- The face that touches, carries current and takes the arc in a 12 kV vacuum switch. It meets an equal disc.
- Datum: its seat on a copper cup's rim, z = 0. The rim is 54 mm outside and 38 mm inside, and six slots open into it at 60° steps.
- A post 23.9 mm across supports the disc from behind at z = −2, with up to 3,300 N.
- 1,250 A in service; it breaks 31.5 kA and must not weld shut.
- The cup makes a magnetic field through the disc, which eddy currents would weaken.
- The pair may lose 3 mm to wear, 1.5 mm each.
- Open gap 9 mm, impulse 75 kV. A surrounding shield has a 72 mm bore; keep 9 mm.
- 40,000 a year.

Copper-chromium carries current well, yet its welds break easily, so it suits a face that both conducts and arcs. Powder is pressed with spigot and slots already in it, sintered, and then turned on back and front.

The disc is 54 mm across, level with the cup and 9 mm from the shield. At 4 mm thick it keeps 2.5 mm over the rim after its share of wear. A 2 mm spigot, 37.9 mm across, centres it in the cup and reaches down to the post.

Six radial slots, 2 mm wide, cut the paths of eddy currents and can be set over the cup's slots. They stop 12 mm from the axis, so the middle stays solid over the post.

The face is flat for 42 mm, then falls 1 mm towards a rim rounded to R2. New discs therefore touch away from their edges, and no sharp rim faces the open gap.

The model, in build123d:

```python
"""Contact disc."""

from build123d import *

BORED = 0.1
EDGE = 0.3
CONTACT_D = 54
CUP_BORE = 38
SLOTS = 6
DISC_T, DISC_FACE, DISC_BEVEL, DISC_ROUND, DISC_SPIGOT = 4, 42, 1, 2, 2
DISC_SLOT_W, DISC_SLOT_ROOT = 2, 13


def shaft_r(hole, play=BORED):
    """Radius of the spigot that is brazed into a hole."""
    return (hole - play) / 2


def corners(sketch, *points):
    return [sketch.vertices().sort_by_distance(point)[0] for point in points]


def disc_slots():
    """Radial slots against eddy currents."""
    with BuildSketch() as slots:
        with PolarLocations(CONTACT_D / 2, SLOTS):
            SlotCenterToCenter(CONTACT_D - 2 * DISC_SLOT_ROOT, DISC_SLOT_W)
    return slots.sketch


outer, spigot, slots = CONTACT_D / 2, shaft_r(CUP_BORE), disc_slots()
with BuildPart() as disc:
    with BuildSketch(Plane.XZ) as section:
        Polygon((0, -DISC_SPIGOT), (spigot, -DISC_SPIGOT), (spigot, 0), (outer, 0), (outer, DISC_T - DISC_BEVEL),
                (DISC_FACE / 2, DISC_T), (0, DISC_T), align=None)
        fillet(corners(section, (outer, DISC_T - DISC_BEVEL)), DISC_ROUND)
        chamfer(corners(section, (spigot, -DISC_SPIGOT)), EDGE)
    revolve(axis=Axis.Z)
    extrude(slots, amount=DISC_T, both=True, mode=Mode.SUBTRACT)

result = disc.part
```
